Design the piston of a double-acting hydraulic cylinder with a 95.25 mm bore and 689 bar on either side: 491 kN up, 251 kN down. Heights are from the bore's floor, which is flat to 79 mm diameter inside an 8 mm corner radius and feeds oil through a 25 mm well in its middle. With the piston down, the rod's shoulder is at 30.5 mm, with a 66.68 mm spigot and O-ring above it and a 1-11/16-12 UN stud reaching down to 0.5 mm. After 158.8 mm of stroke the piston must stop against a nut at 203.3 mm, and its seal must not pass 194.3 mm, where the bore widens. A standard T-seal needs a groove 7.1 mm wide with an 85.8 mm root, and a bronze guide ring of 90 mm bore, 16.5 mm long, has to be carried and kept on. Yearly need: 1,500.

The nut and the stroke fix the height at 44.5 mm. I turn the piston from quenched and tempered 42CrMo4, so that the stud's thread can carry the pull at about 152 MPa in shear over 24.5 mm.

The seal's groove ends 34.1 mm up, which keeps it 1.4 mm short of the widening at full stroke. The bronze ring goes below it, where it always stays in the bore. It is pressed on a 90.1 mm seat against a shoulder, and six lugs punched over its open end keep it there. The steel above is 94.95 mm, so the bronze does the guiding.

The foot is only 78 mm across, to stand inside the floor's corner radius. A channel 9.5 mm wide and 2 mm deep crosses it, and lets oil from the well reach the rim when the piston is down. Two 8.2 mm holes in the underside take a pin socket for tightening. A 2 mm lead-in at the top eases the rod's O-ring into its bore.

The part in FreeCAD (millimetres):

```python
"""Piston."""

import FreeCAD as App
import Part
from FreeCAD import Vector

INCH = 25.4
BORE = 95.25
ROD_NOMINAL = 66.7
STEEL_GAP = 0.3  # steel stands back from what the bronze guides
PRESS = 0.1  # interference of the bronze ring, which is thin and gives way by all of it
STAKES, STAKE, STAKE_ANGLE = 6, 1, 8  # lugs punched over the open end of the bronze ring
EDGE = 0.5
LEAD_L, LEAD_D = 2, 1.5  # 20 degree lead-in for a seal or thread: length and change of diameter
STUD_THREAD = (42.86, INCH / 12)  # 1-11/16-12 UN
TEE_ROOT = 85.8
TEE_GROOVE_W = 7.1
PISTON_H, PISTON_D = 44.5, BORE - STEEL_GAP
FOOT_D, FOOT_H, TEE_AT = 78, 7, 27
RING_ID, RING_L = 90, 16.5
RING_AT = FOOT_H + STAKE
SPIGOT_DEPTH = 14
CHANNEL_W, CHANNEL_DEPTH = 3 / 8 * INCH, 2  # lets oil under the rim when the piston is down
PISTON_PIN_R, PISTON_PIN_D, PISTON_PIN_DEPTH = 30, 8.2, 10  # for a socket with two 8 mm pins

ORIGIN, Z = Vector(0, 0, 0), Vector(0, 0, 1)


def half(*corners):
    """Half section about Z, from (diameter, z) corners."""
    points = [Vector(d / 2, 0, z) for d, z in corners]
    return Part.Face(Part.makePolygon(points + points[:1]))


def band(d0, d1, z, width):
    """Half section of a ring or groove that starts at z."""
    return half((d0, z), (d1, z), (d1, z + width), (d0, z + width))


def rim(part, d, z):
    """The round edge of diameter d at height z."""
    circles = [e for e in part.Edges if isinstance(e.Curve, Part.Circle)]
    return [e for e in circles if abs(2 * e.Curve.Radius - d) < 0.01 and abs(e.Curve.Center.z - z) < 0.01]


def stakes(d0, d1, z):
    """A circle of short arcs: the dents of a staking punch, or the lugs that it raises."""
    arc = band(d0, d1, z, STAKE).revolve(ORIGIN, Z, STAKE_ANGLE)
    return [arc.rotated(ORIGIN, Z, 90 / STAKES + i * 360 / STAKES) for i in range(STAKES)]


staked = True

stud, seat, shoulder = STUD_THREAD[0], RING_ID + PRESS, PISTON_H - SPIGOT_DEPTH
piston = half((stud, 0), (FOOT_D, 0), (FOOT_D, FOOT_H), (seat, FOOT_H), (seat, RING_AT + RING_L), (PISTON_D, RING_AT + RING_L), (PISTON_D, PISTON_H),
              (ROD_NOMINAL + LEAD_D, PISTON_H), (ROD_NOMINAL, PISTON_H - LEAD_L), (ROD_NOMINAL, shoulder), (stud, shoulder)).revolve(ORIGIN, Z, 360)
piston = piston.makeChamfer(EDGE, rim(piston, FOOT_D, 0) + rim(piston, seat, FOOT_H))
piston = piston.makeChamfer(2 * EDGE, rim(piston, PISTON_D, PISTON_H) + rim(piston, stud, shoulder))
piston = piston.cut(band(TEE_ROOT, BORE, TEE_AT, TEE_GROOVE_W).revolve(ORIGIN, Z, 360))
piston = piston.cut(Part.makeBox(CHANNEL_W, BORE, 2 * CHANNEL_DEPTH, Vector(-CHANNEL_W / 2, -BORE / 2, -CHANNEL_DEPTH)))
for x in (PISTON_PIN_R, -PISTON_PIN_R):
    piston = piston.cut(Part.makeCylinder(PISTON_PIN_D / 2, PISTON_PIN_DEPTH, Vector(x, 0, 0)))
if staked:
    piston = piston.fuse(stakes(seat - 2 * STAKE, seat + 2 * STAKE, FOOT_H)).removeSplitter()
    piston = piston.cut(stakes(seat - 4 * STAKE, seat - 2 * STAKE, FOOT_H))

result = piston.removeSplitter()
Part.show(result)
```
